Flat work on a laser marker's table is pushed against two edges. A bar gives the rear edge; this part gives the left one.

- Datum: the bar's front left corner on the table; x right, y to the rear, z up.
- Bar: 10 mm high, 25 mm deep. An M3 screw comes forward through it at x 5, z 5 and reaches 5 mm past its front face. An upright 3 mm relief hole for the work's corner, at x 10, y 1, opens the front face from x 8.9 to 11.1.
- The table ends 137 mm in front of the bar.
- Marking field: its left edge is at x 9.5. Work should be markable right up to its located edge.
- Work: up to 150 × 150 mm, set down by hand many times a day. Allow a 10 N sideways push at the front end.
- The part slides over the table together with the bar.
- 1,000 pieces a year.

A straight, square stop that survives daily knocks is a simple milled bar: 6061-T6, 10 × 10 × 76 mm, tumbled and anodised.

The 10 mm width puts the work's left edge at x 10, only 0.5 mm inside the field, so marking can start at the edge. The height equals the bar's, and the underside is flat on the table, which keeps the arm from rolling about its screw.

The rear end has square upright corners, so it butts on the bar from its left edge to the relief hole, over 8.9 of its 10 mm, and sets the right angle. One M3 thread in the middle of that end, 7 mm deep, takes the screw's last 5 mm. A 10 N push at the front end tries to pry the joint open. To the left, the arm tips about its left edge, 5 mm from the screw; to the right, about the edge of the relief hole, only 3.9 mm from it. The screw then carries up to 10 × 76 / 3.9 = 195 N, or about 39 MPa on its 5 mm² stress area.

The front corners are rounded to 1.5 mm and the top edges broken by 0.4 mm, as hands and work pass over them.

The model, in build123d:

```python
"""Fence arm."""

from build123d import *

UP = (0, 0, 1)
REAR = (0, 1, 0)
RIGHT = (1, 0, 0)
HIGH = (Align.CENTER, Align.CENTER, Align.MAX)
PITCH = {1.6: 0.35, 2: 0.4, 2.5: 0.45, 3: 0.5, 4: 0.7, 5: 0.8}  # ISO 261 coarse
EDGE_BREAK = 0.4
FENCE_T = 10
FENCE_ARM_L, FENCE_ARM_W, FENCE_R = 76, 10, 1.5


def place(point, way=UP, across=None):
    """A place whose z points along way."""
    return Plane(origin=point, x_dir=across or (REAR if abs(way[0]) == 1 else RIGHT), z_dir=way).location


def block(x0, x1, y0, y1, z0, z1, mode=Mode.ADD):
    with Locations(((x0 + x1) / 2, (y0 + y1) / 2, (z0 + z1) / 2)):
        Box(abs(x1 - x0), abs(y1 - y0), abs(z1 - z0), mode=mode)


def drill(points, face, d, depth):
    """Holes at points on a face that looks along face."""
    with Locations(*[place(p, face) for p in points]):
        Cylinder(d / 2, depth, align=HIGH, mode=Mode.SUBTRACT)


def tap(points, face, d, depth):
    """Blind threads; the tap drill goes two pitches further."""
    drill(points, face, d, depth)
    drill(points, face, d - PITCH[d], depth + 2 * PITCH[d])


with BuildPart() as arm:
    block(0, FENCE_ARM_W, -FENCE_ARM_L, 0, 0, FENCE_T)
    fillet(arm.edges().filter_by(Axis.Z).group_by(Axis.Y)[0], FENCE_R)
    chamfer(arm.edges().group_by(Axis.Z)[-1], EDGE_BREAK)
    tap([(FENCE_ARM_W / 2, 0, FENCE_T / 2)], REAR, 3, 7)

result = arm.part
```
